Pairs of steel jaws pull polyethylene film, 50 to 75 micrometres thick, off a table, and each jaw needs a soft gripping face. The jaws reach through notches 80 mm wide, and only the last 15 mm at their tips overlap the film. A pair closes with 170 N, or 136 N when the air supply is low, and has to pull 50 N without slipping or tearing the film. The jaws' backing plates will follow the outline chosen here. Chain oil and dust are about, and the need is 320 pads a year.

Grip comes from friction on both faces of the film. But the film covers only half of the pads' depth, and is so thin that the pads also press on each other beyond its edge, so it may get only half of the force. With low air that is 68 N, and the pads need a coefficient of up to 50 / (2 x 68) = 0.37, which bare steel on polyethylene is unlikely to give and clean, dry rubber does. NBR also stands the oil, but oil lowers the friction, so oily pads must be wiped clean.

The pad is 60 mm wide, which leaves 10 mm at each side of the notch. It is 30 mm deep, twice the overlap, so film that lies too far in is still held. Even if the 60 x 15 mm that normally grips took the whole force, the pressure would be 170 / 900 = 0.19 MPa, gentle on thin film.

At 3 mm thick the rubber can even out small errors between the two jaws. The corners have a 4 mm radius, so they are less likely to peel. A flat piece like this is simply cut from sheet and glued on, and can be replaced when it is worn.

CAD program (build123d, mm):

```python
"""Jaw pad."""

from build123d import *

PAD_W = 60
PAD_D = 30
PAD_RUBBER = 3


def outline(corners):
    """A sketch through corners (x, y), or (x, y, radius) where they are rounded."""
    points = [c[:2] for c in corners]
    if sum(a[0] * b[1] - a[1] * b[0] for a, b in zip(points, points[1:] + points[:1])) < 0:
        points.reverse()
    with BuildSketch() as sketch:
        Polygon(*points, align=None)
        for x, y, radius in (c for c in corners if len(c) > 2):
            fillet(sketch.vertices().sort_by_distance((x, y, 0))[0], radius)
    return sketch.sketch


def panel(width, height, radius=0):
    return outline([(a * width / 2, b * height / 2, radius)[: 3 if radius else 2] for a, b in ((-1, -1), (1, -1), (1, 1), (-1, 1))])


with BuildPart() as pad:
    extrude(panel(PAD_W, PAD_D, 4), PAD_RUBBER)

result = pad.part
```
